Hoses for a milling spindle hang from a pole that runs forward above a robot's forearm, so that they stay clear of the workpiece. It is welded into a 27.4 mm hole through a 12 mm steel tab, and the tab's rear face is the datum: a terminal box stands 1 mm behind it, so nothing may stick out there, and the hoses have to be held somewhere between 650 and 800 mm forward. They weigh 5 kg, which the arm's movements can double to 100 N at the tip; dust and knocks are normal, and 1,500 poles are needed a year.

Steel tube, sawn to length, is all this needs. A 27 mm outside diameter slips into the tab's hole with 0.2 mm all round, close enough for a sound weld.

The length is 740 mm. The rear end sits flush with the tab, clear of the box, and 728 mm stand free in front.

The 4 mm wall is checked at the weld. The hoses' moment is 100 × 0.728 = 73 N m. The free part of the pole weighs 1.65 kg, which the arm's movements double to 32 N, and adds 32 × 0.364 = 12 N m. The section modulus is 1,460 mm³, so the 85 N m make a stress of 58 MPa, comfortable for S235 even beside a weld. The tip sinks by about 3.5 mm, which hoses don't notice.

The ends are cut square and left open. There are no holes along the pole, so hose straps can go anywhere. It is powder coated after welding.

The model, in CadQuery:

```python
"""Hose pole."""

import cadquery as cq

POLE_D = 27
POLE_WALL = 4
POLE_LENGTH = 740

# the pole's ends are square and have no chamfer
result = (
    cq.Workplane("XY")
    .circle(POLE_D / 2)
    .circle(POLE_D / 2 - POLE_WALL)
    .extrude(POLE_LENGTH)
)
```
